This part closes the front of a firefighting robot's hull and carries its water monitor. Datum: the monitor's axis; x across, y rearward, in mm.

- Below: a rim with M6 threads at (±45, -95), (±203, 34), (±203, 105), (±70, 105), and M10 anchors at (±59.4, ±59.4). A foam gasket is held at 2 mm by spacers round every screw. The rim ends at y -114.
- Above: the monitor's foot, 188 across, on the M10 anchors. Jet and hose push it rearward with 1,800 N and about 290 N m.
- M32 x 1.5 cable glands at (±75, -88).
- Cowl rails with M5 screws at (±182, -110) and (±182, -10).
- A lamp bar of about 3 kg hangs underneath, with M5 screws at (±55, -134) and (±150, -134); its front face is at y -166, on a 5 mm leg that stands up in front of the plate.
- The next deck starts at y 117.5. Track frames stand at x ±218.
- IP65, hosed down, five a year. Every machine screw goes in with thread locker, which also seals it.

The plate has to seal, hold threads and pass the monitor's load on. I take 6 mm aluminium 6061-T6, laser-cut, with its threads made in a drilling jig, then anodised.

The monitor's bolts go through 11 mm holes to the anchors below. Spacers stand under the plate there, so it is squeezed and hardly bent: 290 N m over bolts 119 mm apart is about 1.2 kN for each of the two that pull.

Six millimetres gives the M32 glands four turns of thread and the M5 rail screws seven, so neither needs a nut inside the sealed hull. The rim's screws have 6.6 mm clearance holes.

The plate is 432 mm wide, 2 mm clear of each track frame, and ends 1 mm short of the next deck. In front it runs 47 mm past the rim to reach the lamp bar, and its front corners are cut off.

The part in OpenSCAD (millimetres):

```openscad
// Front deck. The origin is on its underside, 404 mm behind the monitor's axis; y points rearward.

$fn = 96;
eps = 0.01;

hull_half = 218;
deck_t = 6;
deck_front = -565;
deck_seam = -287;  // the deck behind it is the hatch for battery, drives and board
cowl_out = 217;
pan_y = -404;
SIDES = [1, -1];  // left, right
CLEAR = [[5, 5.5], [6, 6.6], [10, 11]];

function clearance(m) = lookup(m, CLEAR);

function corners(a, b, origin = [0, 0]) =
    [for (i = [-1, 1], j = [-1, 1]) origin + [i * a, j * b]];

// An outline that is symmetric about x = 0, from its +x half.
function both_halves(half) =
    concat(half, [for (i = [len(half) - 1 : -1 : 0]) [-half[i].x, half[i].y]]);

module outline(points, r) {
    offset(r = r) offset(delta = -r) polygon(points);
}

module bore(centres, d) {
    for (p = centres)
        translate([p.x, p.y, -eps])
            cylinder(d = d, h = deck_t + 2 * eps);
}

front_deck_screws = [
    for (side = SIDES, p = [[45, -499], [203, -370], [203, deck_seam - 12], [70, deck_seam - 12]])
        [side * p.x, p.y]
];
base_bolts = corners(84 * cos(45), 84 * sin(45), [0, pan_y]);
front_glands = [for (side = SIDES) [side * 75, -492]];
lamp_bar_screws = [for (x = [-150, -55, 55, 150]) [x, -538]];
rail_x = cowl_out - 3;
rail_y = -464;
rail_screws = [for (side = SIDES, way = [-1, 1]) [side * (rail_x - 32), rail_y + way * 50]];
deck_half = hull_half - 2;
deck_gap = 1;

difference() {
    linear_extrude(deck_t)
        outline(both_halves([
            [deck_half - 16, deck_front],
            [deck_half, deck_front + 20],
            [deck_half, deck_seam - deck_gap / 2]
        ]), r = 3);

    bore(front_deck_screws, clearance(6));
    bore(lamp_bar_screws, clearance(5));
    bore(base_bolts, clearance(10));

    // Threads through the plate
    bore(front_glands, 32);
    bore(rail_screws, 5);
}
```
